- Keeps a ball bearing in its seat in a robot's elbow. The bearing locates a fast hollow shaft along its axis.
- Datum: bearing axis, at the housing's flat face.
- Bearing: 25 × 37 × 7, flush with that face. Only its outer ring may be touched.
- A pulley boss, 32 in diameter and tapering to 28 at its end, turns through the middle and reaches the inner ring.
- Three hexagon posts with M3 studs, 5.5 across flats, screw into the housing on a circle of 54, at 90°, 210° and 330°. They stand on this part.
- The pulley's toothed rim begins 6.5 above the face.
- Axial push from the gear: about 100 N, either way.
- Grease and belt dust, indoors.
- Needed: 1,000 a year.

A flat plate does this job, so it is laser cut from 2 mm S235 and zinc plated; nothing needs machining afterwards.

The 34 mm hole overlaps the 37 mm outer ring by 1.5 mm all round and clears the turning boss by 1 mm. The body is a 41 mm disc with three lobes of 4.5 mm radius at the posts. A full disc of the same reach would be 63 mm across, for a load that the lobes carry easily.

Each lobe takes a third of the push, 33 N, about 9 mm from the bearing's edge. That bends a section of 9 × 2 mm to 33 × 9 / 6 = 50 MPa, well under the steel's 235. The plate leaves 4.5 mm to the pulley's rim. Holes of 3.4 mm pass the M3 studs, and the posts themselves clamp the plate, so it needs no screws of its own.

The model, in build123d:

```python
"""Bearing retainer. Lies on the 6805's outer ring, under the three hexagon posts."""

import math
from build123d import *

CLEARANCE = {2.5: 2.9, 3: 3.4, 4: 4.5, 5: 5.5, 6: 6.6, 8: 9, 10: 11, 12: 13.5}
RETAINER_T, RETAINER_BORE, RETAINER_R, LOBE_R = 2, 34, 20.5, 4.5
GUIDE_POSTS = (54, 3, 3)
UNIT = {"X": Vector(1, 0, 0), "Y": Vector(0, 1, 0), "Z": Vector(0, 0, 1)}
CUTS = []  # the machined features of the piece that was built last, for its programs


def polar(r, degrees):
    return r * math.cos(math.radians(degrees)), r * math.sin(math.radians(degrees))


def plane(axis, level):
    """The plane square to an axis; its sketch coordinates are the other two axes, in their order."""
    return {"X": Plane.YZ.offset(level), "Y": Plane.XZ.offset(-level), "Z": Plane.XY.offset(level)}[axis]


def spot(way, level, u=0, v=0):
    """A place on a face that looks along way, such as "-Y"."""
    axis = way[1]
    return Location(Plane(plane(axis, level).from_local_coords((u, v)), UNIT["Y" if axis == "X" else "X"], UNIT[axis] * int(way[0] + "1")))


def spots(way, level, points):
    return [spot(way, level, *p[:2]) for p in points]


def ring(at, bolts, z=0, start=0):
    """The places of a bolt ring (circle, count, thread) about at."""
    return [at * Rot(0, 0, start + 360 * k / bolts[1]) * Pos(bolts[0] / 2, 0, z) for k in range(bolts[1])]


def outline(corners, inset=0.0):
    """A closed sketch through corners (u, v) or (u, v, radius), drawn inset further in."""
    points = [Vector(*c[:2]) for c in corners]
    hand = math.copysign(1, sum(a.cross(b).Z for a, b in zip(points, points[1:] + points[:1])))
    bends = []
    for k, p in enumerate(points):
        a, b = (p - points[k - 1]).normalized(), (points[(k + 1) % len(points)] - p).normalized()
        turn = math.atan2(a.cross(b).Z, a.dot(b))
        p += Vector(-(a + b).Y, (a + b).X) * (hand * inset / (1 + a.dot(b)))
        r = max(corners[k][2] - inset * math.copysign(1, turn * hand), min(corners[k][2], 1)) if len(corners[k]) > 2 else 0
        run = r * math.tan(abs(turn) / 2)
        bends.append((p - a * run, p + (b - a).normalized() * (r / math.cos(turn / 2) - r), p + b * run) if r else (p, p))
    edges = []
    for bend, following in zip(bends, bends[1:] + bends[:1]):
        if len(bend) == 3:
            edges.append(Edge.make_three_point_arc(*bend))
        if (following[0] - bend[-1]).length > 1e-6:
            edges.append(Edge.make_line(bend[-1], following[0]))
    return Wire(edges)


def oblong(u0, u1, v0, v1, r=0):
    return [(u, v, r) if r else (u, v) for u, v in ((u0, v0), (u1, v0), (u1, v1), (u0, v1))]


def band(circles, inset=0.0):
    """A closed sketch that runs anticlockwise round circles (u, v, radius); a negative radius is a hollow."""
    wheels = [(Vector(u, v), r - inset) for u, v, r in circles]
    pairs = list(zip(wheels, wheels[1:] + wheels[:1]))
    normals = [math.degrees(math.atan2((b - a).Y, (b - a).X) - math.acos((ra - rb) / (b - a).length)) for (a, ra), (b, rb) in pairs]
    edges = []
    for k, ((a, ra), (b, rb)) in enumerate(pairs):
        sweep = (normals[k] - normals[k - 1] + 90) % 360 - 90 if ra > 0 else -((normals[k - 1] - normals[k]) % 360)
        edges.append(Edge.make_three_point_arc(*(a + Vector(*polar(ra, normals[k - 1] + sweep * f)) for f in (0, 0.5, 1))))
        edges.append(Edge.make_line(a + Vector(*polar(ra, normals[k])), b + Vector(*polar(rb, normals[k]))))
    return Wire(edges)


def spun(profile, at=Location()):
    """A solid of revolution about the z axis of at, from corners (radius, z)."""
    return Solid.revolve(Plane.XZ * Face(outline(profile)), 360, Axis.Z).moved(at)


def cut(*solids):
    add(list(solids), mode=Mode.SUBTRACT)


def note(kind, **sizes):
    """Lists a machined feature, with the work as it is before."""
    CUTS.append(dict(kind=kind, work=BuildPart._get_context().part, **sizes))


def holes(places, d, depth):
    """Plain holes of bought, printed and laser-cut pieces."""
    shape = spun(oblong(0, d / 2, -depth, 0))
    cut(*[shape.moved(p) for p in places])


def top(level, points):
    return spots("+Z", level, points)


def guide_posts(at=Location(), z=0):
    return ring(at, GUIDE_POSTS, z, 90)


def lobes():
    return [(p.position.X, p.position.Y, LOBE_R) for p in guide_posts()]


def retainer_sketch(grow=0.0):
    return band([circle for lobe in lobes() for circle in (lobe, (0, 0, RETAINER_R))], -grow)


def blank(sketch, thick):
    """The laser-cut blank of a plate."""
    extrude(Face(sketch if isinstance(sketch, Wire) else outline(sketch)), thick, dir=(0, 0, 1))


def lasered(thick):
    """Marks the plate as it leaves the laser; what follows is machined."""
    note("laser", thick=thick)


with BuildPart() as part:
    blank(retainer_sketch(), RETAINER_T)
    holes(top(RETAINER_T, [(0, 0)]), RETAINER_BORE, RETAINER_T)
    holes(guide_posts(z=RETAINER_T), CLEARANCE[3], RETAINER_T)
    lasered(RETAINER_T)

result = part.part
```
